A robot's neck stands on its base by a ring that lets a player take it off by hand, and this part is the fixed side of that joint. Taking the deck's top as datum, it sits in a 46.4 mm hole through the 3 mm deck and is held from below by four M3 screws at 26.3 mm radius; the neck's tube rests on it 11 mm up with a flange 57.4 mm across and two pegs, 3.6 mm thick and 2.9 long, opposite each other at 25.6 mm radius, 48.8 degrees anticlockwise from a screw seen from above. A loose nut with an M60 x 1.5 thread between 5.85 and 11.5 mm pulls that flange down. Balls up to 40.6 mm pass through the middle, the head tips the joint with 0.7 N m, and 20,000 are made a year.

The tipping load is small: 0.7 N m over a 57 mm flange is about 12 N at its edge. ABS carries that and cuts cleanly, which matters because the M60 thread is chased on a lathe after moulding. The blank then needs neither an unscrewing cavity nor a parting line across the thread.

The thread starts 5.25 mm above the deck. Below it lies a plain run-out for the tool, above a 69 mm flange 3 mm thick that spreads the load on the deck. A 46.2 mm spigot centres the part in the deck's hole.

The ball bore is 42.8 mm at its foot and tapers slightly with the draft. Between bore and thread the ring is hollowed from below to keep the walls even. Four 8 mm posts stay in the hollow for M3 inserts, which survive repeated tightening better than threads in ABS. Two 3.7 mm holes in the top take the pegs and clock the neck. As the pegs are alike and opposite, the neck also goes on back to front, but its head then fouls the ball hopper, which stands 100 mm behind the ring's axis.

CAD program (FreeCAD, mm):

```python
"""Riser socket. The z axis is the ring's own, and the deck's top lies at z = 120."""

import math
import FreeCAD as App
import Part
from FreeCAD import Vector

FEED_Y = 186
BORE = 42
ORBIT = 44.5
OUTLET_TURN = -math.degrees(math.asin(ORBIT / FEED_Y))  # degrees from +x to the first screw
DECK_T = 3
DRAFT = math.tan(math.radians(0.7))
DECK_Z = 120
DECK_UNDER = DECK_Z - DECK_T
INSERT_D = 4
INSERT_HOLE = 5.5
SOCKET_D, SOCKET_TOP, SOCKET_FLANGE = 69, 131, 3
THREAD_D = 60
SOCKET_PILOT, SOCKET_SCREW_R = 46.2, 26.3
RISER_PEG_R, RISER_PEG_D, RISER_PEG_L = 25.6, 3.6, 3


def cone(d, a, b, at=(0, 0), draft=1):
    """A post of diameter d at height a that narrows toward b; it widens if draft is negative."""
    h = abs(b - a)
    return Part.makeCone(d / 2, d / 2 - draft * DRAFT * h, h, Vector(*at, a), Vector(0, 0, b - a))


def rod(d, a, b, at=(0, 0)):
    return Part.makeCylinder(d / 2, abs(b - a), Vector(*at, a), Vector(0, 0, b - a))


def polar(r, angle):
    return r * math.cos(math.radians(angle)), r * math.sin(math.radians(angle))


def edges_at(shape, z):
    return [e for e in shape.Edges if abs(e.CenterOfMass.z - z) < 1e-4]


SOCKET_SCREWS = [polar(SOCKET_SCREW_R, OUTLET_TURN + 90 * k) for k in range(4)]
RISER_PEGS = [polar(RISER_PEG_R, a) for a in (35, 215)]

flange = rod(SOCKET_D, DECK_Z, DECK_Z + SOCKET_FLANGE)
flange = flange.makeFillet(1, edges_at(flange, DECK_Z + SOCKET_FLANGE))
thread = rod(THREAD_D, DECK_Z + SOCKET_FLANGE, SOCKET_TOP)  # M60 x 1.5
thread = thread.makeChamfer(0.9, edges_at(thread, SOCKET_TOP))
pilot = rod(SOCKET_PILOT, DECK_UNDER + 0.1, DECK_Z)
socket = flange.fuse(thread).fuse(pilot).removeSplitter()

hollow = cone(THREAD_D - 5, DECK_Z, SOCKET_TOP - RISER_PEG_L + 0.2).cut(cone(BORE + 4.8, DECK_Z, SOCKET_TOP, draft=-1))
for at in SOCKET_SCREWS:
    hollow = hollow.cut(cone(2 * INSERT_D, DECK_Z, SOCKET_TOP, at, draft=-1))
socket = socket.cut(hollow)
socket = socket.cut(cone(BORE + 0.8, DECK_UNDER, SOCKET_TOP))
for at in SOCKET_SCREWS:
    socket = socket.cut(cone(INSERT_D, DECK_Z, DECK_Z + INSERT_HOLE, at))
for at in RISER_PEGS:
    socket = socket.cut(rod(RISER_PEG_D + 0.1, SOCKET_TOP, SOCKET_TOP - RISER_PEG_L, at))

result = socket.removeSplitter()
Part.show(result)
```
